The piston rod of a robot's gas balancer needs a guide where it leaves the barrel. Lengths count from the barrel's front face.

- Barrel: 63 mm bore, 124 outside, with enough wall to be tapped on a 102 circle.
- Rod: 49.95 mm, chromed, sliding about 100 mm.
- A bought bush, 50 x 55 x 40, guides it, and a bought wiper, 50 x 58 x 4, keeps dirt out. Both are pressed in, the wiper outermost.
- Inside the barrel the piston comes to within 32 mm of the face. Outside, the rod's eye comes to within 21 mm in a crash.
- This side of the piston is vented, so there is no gas pressure. The vent is a 10 mm hole in the barrel's wall, with its middle 34 mm behind the face, and must stay open. Both ends of the balancer swivel, so sideways loads are small.
- The bush must run true to the barrel.
- Dusty, splashed surroundings. 300 a year.

Bush and wiper together are 44 mm long, and there are 53 mm between piston and eye. So the guide goes mostly into the barrel: a spigot 28 mm long inside and a flange 16 mm thick outside. That leaves 4 mm to the piston, 1 to the edge of the vent hole and 5 to the eye.

The spigot is 62.94 mm, 0.06 under the barrel's bore. It and the 55 mm bush seat are turned in one chucking, so the bush runs true to the barrel. The wall between them is 4 mm, which is enough without gas pressure. At the front the bore opens to 58 for the wiper.

The flange matches the barrel at 124. Four M8 screws on the 102 circle hold it; their heads are sunk 9 mm, so nothing stands out toward the eye. Plain C45 suits these light loads, and is painted outside.

CAD program (CadQuery, mm):

```python
"""Balancer gland. z runs along the rod toward its eye; the barrel's front face lies at z = 386."""

import cadquery as cq

CLEARANCE = 9  # M8, ISO 273 medium
COUNTERBORE = 15
PILOT_PLAY = 0.06

BORE = 63
PILOT_R = (BORE - PILOT_PLAY) / 2

# half section of (radius, z), with every standing edge broken by 1
GLAND = [
    (PILOT_R - 1, 358), (PILOT_R, 359), (PILOT_R, 386),
    (61, 386), (62, 387), (62, 401), (61, 402),
    (30, 402), (29, 401), (29, 398),
    (28.5, 398), (27.5, 397), (27.5, 359), (28.5, 358),
]

gland = (
    cq.Workplane("XZ")
    .polyline(GLAND)
    .close()
    .revolve(360, (0, 0), (0, 1))
    .copyWorkplane(cq.Workplane("XY", origin=(0, 0, 402)))
    .polarArray(51, 45, 360, 4)
    .cboreHole(CLEARANCE, COUNTERBORE, 9)
)

result = gland
```
